- Second-stage wheel of a micro servo, 30:8. It turns around a fixed post and drives a pinion above that post.
- Datum: underside of its teeth, on its own axis, mm.
- Post: Ø5.2, top at 1.6.
- Pinion it is fixed to: nine-toothed steel stub, Ø2.98 over the tips, from 1.7 to 2.4, with full teeth above.
- Driving pinion: axis 5.7 away, 8 teeth, module 0.3, 20°, shift 0.5, tip Ø3.24, full teeth −0.25 to 0.9.
- Also on that axis: a Ø3.44 pinion from 1.05 up, a Ø9.1 wheel from 2.9 up, and a Ø8.5 wheel ending at −0.25.
- Room round the axis: radius 5.0.
- Stall: 12 N on a tooth, 51 mN m; about 1,150 rpm, greased.
- Yearly need: 4,000.

The teeth must run low, beside the post, while the pinion sits above it. That makes the wheel a hat.

Its hollow is Ø5.6 and reaches to 1.8, leaving 0.2 round and over the post. The hub is Ø6.7, with a 0.55 wall. That keeps it 0.63 from the Ø3.44 pinion and below the tooth roots at Ø7.95, so the hob can run out over it.

A 0.6 web at the top has a plain Ø2.9 bore. The steel stub is 0.08 larger and bites in at any angle, which is why I choose brass C360.

Thirty teeth with the pinion's eight give 38 × 0.3 / 2 = 5.7 centres, and a shift of −0.5 balances the pinion's. The tip is Ø9.3, 0.35 inside the room. With only 12 N on a tooth, a 0.75 face is enough. The hat is turned, hollowed and reamed before hobbing.

CAD program (CadQuery, mm):

```python
"""Wheel 2. A hat, whose hollow covers the fixed post (BRIDGE_Z is the post's top).

The heights named _Z or z count from the servo's bottom face, 21.1 below the teeth; the solid's own z = 0 is the underside of the teeth.
"""

from math import acos, cos, pi, radians, sin, tan
import cadquery as cq

RISER_Z = 20.05
BRIDGE_Z = 22.7
SHIM_T = 0.1
MODULE = 0.3


class Gear:
    def __init__(self, teeth, shift, angle, tip_d, thinning, z, width):
        self.teeth, self.shift, self.angle = teeth, shift, angle
        self.tip_d, self.thinning = tip_d, thinning
        self.z, self.width = z, width


FACE_GAP = 0.25  # between faces that pass each other: more than end play and tilt together
WHEEL_1 = Gear(27, -0.33, 20, 8.5, 0.05, RISER_Z + SHIM_T, 0.7)
WHEEL_2 = Gear(30, -0.5, 20, 9.3, 0.02, WHEEL_1.z + WHEEL_1.width + FACE_GAP, 0.75)
ROOT_ROUND = 0.3 * MODULE
HAT_D, HAT_Z, HAT_CHAMFER = 6.7, 23.5, 0.25  # hub of wheel 2
HOLLOW_D, HOLLOW_Z = 5.6, 22.9  # in that hub
STUB_2_BORE = 2.9


def polar(r, angle):
    return (r * cos(angle), r * sin(angle))


def root_d(gear):
    return MODULE * (gear.teeth - 2.5 + 2 * gear.shift)


def gear_outline(gear):
    """Involute teeth with round roots, the first one on +X."""
    alpha, pitch = radians(gear.angle), 2 * pi / gear.teeth
    base, root, tip = MODULE * gear.teeth / 2 * cos(alpha), root_d(gear) / 2, gear.tip_d / 2
    thickness = MODULE * (pi / 2 + 2 * gear.shift * tan(alpha)) - gear.thinning
    heel = root + ROOT_ROUND
    foot = base if base > heel + 0.02 else heel

    def half(r):
        """Half the angle that a tooth takes up at that radius."""
        roll = acos(min(base / r, 1))
        return thickness / (MODULE * gear.teeth) + tan(alpha) - alpha - tan(roll) + roll

    flank = (foot + tip) / 2
    outline = cq.Workplane("XY").moveTo(*polar(heel, -half(foot)))
    for middle in (k * pitch for k in range(gear.teeth)):
        if foot > heel:
            outline = outline.lineTo(*polar(foot, middle - half(foot)))
        outline = (
            outline.threePointArc(polar(flank, middle - half(flank)), polar(tip, middle - half(tip)))
            .threePointArc(polar(tip, middle), polar(tip, middle + half(tip)))
            .threePointArc(polar(flank, middle + half(flank)), polar(foot, middle + half(foot)))
        )
        if foot > heel:
            outline = outline.lineTo(*polar(heel, middle + half(foot)))
        outline = outline.threePointArc(
            polar(root, middle + pitch / 2), polar(heel, middle + pitch - half(foot))
        )
    return outline.close()


hollow = cq.Workplane("XY").circle(HOLLOW_D / 2).extrude(HOLLOW_Z - WHEEL_2.z)

hat = (
    cq.Workplane("XY")
    .circle(HAT_D / 2)
    .extrude(HAT_Z - WHEEL_2.z)
    .faces(">Z")
    .edges()
    .chamfer(HAT_CHAMFER)
    .union(gear_outline(WHEEL_2).extrude(WHEEL_2.width))
    .cut(hollow)
    .faces(">Z")
    .workplane(origin=(0, 0, 0))
    .hole(STUB_2_BORE)
)

result = hat
```
